- Job: carries the coils and the magnetic flux in a two-phase stepper motor's stator. With the rotor it must give 1.8° steps and about 1.2 N·m.
- Rotor: 34.88 mm across, 50 teeth, to run with 0.06 mm of gap a side.
- End pieces: one at each end, 32 mm apart, centred in the bore by 34.98 mm spigots.
- Winding: four coils a phase, 25 turns of two 0.6 mm wires each. A coil side takes 22.4 mm² and is 4.7 mm deep, with 0.85 mm of insulation all round. A needle winds from inside and needs 2 mm of passage.
- Screws: four M3 pass through at ±16.2, ±24.9 mm from the axis.
- Mounting screws: M5 heads and nuts, 4.4 mm in radius, pass outside at ±23.57, ±23.57 mm.
- Room: 57 mm square.
- Dry indoor air, 40 °C. 200,000 a year.

Eight poles at 45° put neighbours 6.25 rotor teeth apart, and that quarter tooth is the 1.8° step. Each pole has six teeth at 6.9°, slightly finer than the rotor's 7.2°, so they do not all line up at once.

The flux alternates, so the stack is made of 64 sheets of 0.5 mm M400-50A, stamped and interlocked, with one section throughout. The outside is painted. The 35 mm bore keeps stock until the coils are in and is then honed, because the gap depends on it.

Poles are 5 mm wide. Their flux splits two ways, so 2.5 mm of yoke is left at the flats of the 56.4 mm square. Slots run from 19.3 to 25.7 mm from the axis: the coil's 4.7 mm plus insulation on both sides. Their mouths are 2 mm for the needle.

Scalloped corners leave 4.56 mm round the mounting axes. The 3.4 mm screw holes stand beside them, with 1.1 mm of steel between.

CAD program (FreeCAD, mm):

```python
"""Stator stack."""

import FreeCAD as App
import Part
from FreeCAD import Vector
from math import cos, radians, sin, tan

FRAME = 56.4
STACK_LENGTH = 32
SCALLOP, SCALLOP_R, SHOULDER_R = 9.2, 4.6, 2.5  # room for an M5 cap screw's head, ISO 4762, or an M5 nut
SCREW_PITCH = (32.4, 49.8)
CLEARANCE_D = 3.4
BORE_D, YOKE, SHOE, POLES, POLE_WIDTH, SLOT_MOUTH = 35, 25.7, 19.3, 8, 5, 2
POLE_TEETH, POLE_TOOTH_PITCH, POLE_GAP_WIDTH, POLE_GAP_DEPTH = 6, 6.9, 1.3, 0.8
SHEET, SEAM, PUNCH_R = 0.5, 0.1, 0.3
POLE_ANGLE, HALF_POLE_ANGLE = 360 / POLES, 180 / POLES
ORIGIN, Z = Vector(0, 0, 0), Vector(0, 0, 1)


def slope(angle):
    return tan(radians(angle))


def polar(radius, across, angle):
    """A point of the first pole, turned on by angle."""
    c, s = cos(radians(angle)), sin(radians(angle))
    return radius * c - across * s, radius * s + across * c


SCREWS = [(x * SCREW_PITCH[0] / 2, y * SCREW_PITCH[1] / 2) for x, y in ((1, 1), (-1, 1), (-1, -1), (1, -1))]


def body_outline(inset=0):
    """The square of the stack, scalloped round the mounting screws, with its edge moved in by inset."""
    side, notch = FRAME / 2 - inset, FRAME / 2 - SCALLOP - inset
    # Centres of the arcs
    far, near = FRAME / 2 - SHOULDER_R, FRAME / 2 - SCALLOP - SHOULDER_R
    scallop = FRAME / 2 - SCALLOP + SCALLOP_R
    quarter = [
        Part.makeLine(Vector(side, -near, 0), Vector(side, near, 0)),
        Part.makeCircle(SHOULDER_R - inset, Vector(far, near, 0), Z, 0, 90),
        Part.makeLine(Vector(far, notch, 0), Vector(scallop, notch, 0)),
        Part.makeCircle(SCALLOP_R + inset, Vector(scallop, scallop, 0), Z, 180, 270),
        Part.makeLine(Vector(notch, scallop, 0), Vector(notch, far, 0)),
        Part.makeCircle(SHOULDER_R - inset, Vector(near, far, 0), Z, 0, 90),
    ]
    return Part.Face(Part.Wire([edge.rotated(ORIGIN, Z, 90 * k) for k in range(4) for edge in quarter]))


def lane_edge(x):
    """How far shoe and coil reach from a pole's centre line at x: the needle's lane is as wide as the mouth throughout."""
    return x * slope(HALF_POLE_ANGLE) - SLOT_MOUTH / 2 / cos(radians(HALF_POLE_ANGLE))


def slot_outline():
    """One side of a winding slot that lies about x, from the shoe's tip out."""
    pole = POLE_WIDTH / 2
    corners = [(SHOE, lane_edge(SHOE)), (SHOE, pole), (YOKE, pole), (YOKE, YOKE * slope(HALF_POLE_ANGLE))]
    return [polar(x, y, -HALF_POLE_ANGLE) for x, y in corners]


def both_sides(points):
    """An outline that ends on x, continued by its mirror image."""
    return points + [(x, -y) for x, y in points[-2::-1]]


bore = BORE_D

# Drawn solid, without the dimples that interlock its sheets
points = [Vector(x, y, 0) for x, y in both_sides([(BORE_D / 2 - 1, -SLOT_MOUTH / 2), *slot_outline()])]
slot = Part.Face(Part.makePolygon(points + points[:1])).extrude(Vector(0, 0, STACK_LENGTH))
slot = slot.makeFillet(PUNCH_R, [e for e in slot.Edges if e.BoundBox.ZLength > STACK_LENGTH / 2])

# A gap between two teeth, open to the bore
gap_angles = [k * POLE_ANGLE + (n - POLE_TEETH / 2) * POLE_TOOTH_PITCH for k in range(POLES) for n in range(1, POLE_TEETH)]
gap_start, gap_end = BORE_D / 2 - POLE_GAP_DEPTH, BORE_D / 2 + POLE_GAP_DEPTH
gap_centre, half_gap = gap_end - POLE_GAP_WIDTH / 2, POLE_GAP_WIDTH / 2
a, b = Vector(gap_start, -half_gap, 0), Vector(gap_centre, -half_gap, 0)
c, d = Vector(gap_centre, half_gap, 0), Vector(gap_start, half_gap, 0)
gap_wire = Part.Wire([
    Part.makeLine(a, b),
    Part.Arc(b, Vector(gap_end, 0, 0), c).toShape(),
    Part.makeLine(c, d),
    Part.makeLine(d, a),
])
gap = Part.Face(gap_wire).extrude(Vector(0, 0, STACK_LENGTH))

seam = Part.makeBox(FRAME + 1, FRAME + 1, SEAM, Vector(-(FRAME + 1) / 2, -(FRAME + 1) / 2, -SEAM / 2))
core = body_outline(SEAM).extrude(Vector(0, 0, 2 * SEAM))
seam = seam.cut(core.translated(Vector(0, 0, -SEAM)))

stack = body_outline().extrude(Vector(0, 0, STACK_LENGTH))
stack = stack.cut(Part.makeCylinder(bore / 2, STACK_LENGTH))
stack = stack.cut([slot.rotated(ORIGIN, Z, HALF_POLE_ANGLE + k * POLE_ANGLE) for k in range(POLES)])
stack = stack.cut([gap.rotated(ORIGIN, Z, angle) for angle in gap_angles])
stack = stack.cut([Part.makeCylinder(CLEARANCE_D / 2, STACK_LENGTH, Vector(x, y, 0)) for x, y in SCREWS])
# The seams that the sheets' rolled edges leave outside, drawn square
stack = stack.cut([seam.translated(Vector(0, 0, k * SHEET)) for k in range(1, round(STACK_LENGTH / SHEET))])

result = stack
Part.show(result)
```
